- One of two folding blades on a drone rotor that turns anticlockwise seen from above.
- Thrust: 21.5 N per blade in hover at about 3,900 rpm, 55 N at 6,200 rpm.
- Zero is the blade's pivot, 27 mm from the rotor's axis. The next rotor's axis is 700 mm away; keep the tips at least 50 mm apart.
- Pivot: a 10 mm post with a bought steel bush, 12.08 mm outside and 10 mm long, which the blade must hold.
- The holder leaves 10 mm of height for the root.
- A block's face, 15.45 mm inward of the pivot, must let the blade swing and stop it at 90° either way.
- Air at -20 to 50 °C, rain, pesticide, grit.
- 12,000 a year. Blades are fitted in pairs of matched weight.

Twelve thousand twisted blades of matched weight call for injection moulding. Glass-filled nylon is stiff and tough, and a gate at the root lays the fibres along the pull.

The blade reaches 270 mm from its pivot, so the rotor is 594 mm across and 106 mm remain between neighbours' tips. Seen from above, the blade is widest, 49 mm, at 95 mm out; its pitched chord there is 51 mm. Pitch falls from 20° to 7° at the tip, as the air's speed over the blade rises.

About 40 g with its centre 0.12 m from the axis pull 0.04 x 0.12 x 649² = 2.0 kN at full speed. Across the eye 167 mm² remain, so the mean stress is 12 MPa. I estimate 50 at the hole's edge, against 80 for warm, moist nylon.

The root is 10 mm thick but cored from both faces to a web, rim and ribs, so that it cools evenly. Its end is round, to 15 mm, and its sides are flat at 15.4 mm, so it swings past the block and then stops on it.

The part in CadQuery (millimetres):

```python
"""Propeller blade CCW."""

import math
import cadquery as cq

BUSH_D = 12
ROOT_T, ROOT_R, ROOT_FLAT, ROOT_L = 10, 15, 15.4, 13  # the eye bears 2 kN at 6200 rpm with 12 MPa, and 50 at the edge of its hole; warm, moist nylon breaks at 80
ROOT_WEB, ROOT_WALL, ROOT_RIBS, ROOT_CORED = 5.8, 3.7, (3.8, -3.8), 25
BLADE = [(9, 14.5, -14.5, 9.6, 0, 0), (24, 13, -15, 6.4, 5, 0), (44, 14, -23, 4.8, 16, 0.5), (66, 17, -31, 4.1, 20, 1.5), (95, 17, -32, 3.6, 16, 2),
         (135, 16, -28, 3.1, 12.5, 2.5), (180, 14, -23, 2.5, 10, 3), (225, 11, -18, 2, 8, 3.5), (255, 8, -15, 1.6, 7, 4), (270, 2, -12, 1.3, 7, 4)]
BLADE_CAMBER, BLADE_EDGE = 0.035, 0.8


def slope(angle):
    return math.tan(math.radians(angle))


def mirrored_in_y(half):
    return half + [(x, -y) for x, y in reversed(half)]


def inset(points, by):
    """The polygon with each side moved inward."""
    area = sum(a[0] * b[1] - a[1] * b[0] for a, b in zip(points, points[1:] + points[:1]))
    result = []
    for a, b, c in zip(points[-1:] + points[:-1], points, points[1:] + points[:1]):
        m, n = (cq.Vector(p[1] - q[1], q[0] - p[0]).normalized() * math.copysign(1, area) for p, q in ((a, b), (b, c)))
        shift = (m + n) * (by / (1 + m.dot(n)))
        result.append((b[0] + shift.x, b[1] + shift.y))
    return result


def outline(points, corner):
    return cq.Sketch().polygon(points + points[:1]).vertices().fillet(corner)


def aerofoil(row, hand):
    """Points of the upper face and the lower face of one section, from the leading edge back."""
    x, lead, trail, thick, pitch, rise = row
    shank = max(0, 1 - pitch / 16) if x < BLADE[2][0] else 0
    upper, lower = [], []
    for u in (0, 0.06, 0.18, 0.35, 0.6, 0.82, 1):
        y = lead + (trail - lead) * u
        z = rise + y * slope(pitch) + (1 - shank) * BLADE_CAMBER * (lead - trail) * 4 * u * (1 - u)
        full = (1 - shank) * 2.6 * math.sqrt(u) * (1 - u) + shank * (0.6 + 1.6 * u * (1 - u))
        half = (BLADE_EDGE + (thick - BLADE_EDGE) * full) / 2
        upper.append((hand * y, z + half))
        lower.append((hand * y, z - half))
    return upper, lower


def root_pockets():
    """Core the blade's root from above; the eye, a rim and two ribs stay."""
    floor, r = ROOT_WEB / 2, ROOT_R - ROOT_WALL
    depth = ROOT_T - floor
    lean = depth * slope(3)
    base = cq.Vector(0, 0, floor)
    eye_r = BUSH_D / 2 + ROOT_WALL

    cored = mirrored_in_y([(0, r - 0.1), (ROOT_L, r - 0.1), (ROOT_CORED, r - 2.5)])
    top = outline(inset(cored, -lean), 2 + lean).moved(cq.Location((0, 0, depth)))
    ribs = (
        cq.Workplane("XY", origin=(0, 0, floor))
        .pushPoints([((ROOT_CORED + 1) / 2, y) for y in ROOT_RIBS])
        .rect(ROOT_CORED + 1, 2)
        .extrude(depth, taper=3)
    )
    return (
        cq.Workplane("XY", origin=(0, 0, floor))
        .placeSketch(outline(cored, 2), top)
        .loft(ruled=True)
        .union(cq.Workplane(obj=cq.Solid.makeCone(r, r + lean, depth, base)))
        .cut(cq.Workplane(obj=cq.Solid.makeCone(eye_r, eye_r - lean, depth, base)))
        .cut(ribs)
    )


def blade(hand):
    """hand 1 lifts when it turns anticlockwise seen from above. Blades are weighed and fitted in pairs within 0.1 g; each rotor is then balanced with putty under its bell."""
    sections = []
    for row in BLADE:
        upper, lower = aerofoil(row, hand)
        section = (
            cq.Workplane("YZ", origin=(row[0], 0, 0))
            .spline(upper)
            .lineTo(*lower[-1])
            .spline(lower[-2::-1], includeCurrent=True)
            .close()
        )
        sections.append(section.val())
    wing = cq.Workplane(obj=cq.Solid.makeLoft(sections))

    cap_y = math.sqrt(ROOT_R**2 - ROOT_L**2)
    root = (
        cq.Workplane("XY", origin=(0, 0, -ROOT_T / 2))
        .circle(BUSH_D / 2)
        .moveTo(0, ROOT_R)
        .lineTo(2, ROOT_FLAT)
        .lineTo(ROOT_L, ROOT_FLAT)
        .lineTo(ROOT_L, cap_y)
        .threePointArc((ROOT_R, 0), (ROOT_L, -cap_y))
        .lineTo(ROOT_L, -ROOT_FLAT)
        .lineTo(2, -ROOT_FLAT)
        .lineTo(0, -ROOT_R)
        .threePointArc((-ROOT_R, 0), (0, ROOT_R))
        .close()
        .extrude(ROOT_T)
    )
    pockets = root_pockets()
    return wing.union(root).cut(pockets).cut(pockets.rotate((0, 0, 0), (1, 0, 0), 180))


result = blade(1)
```
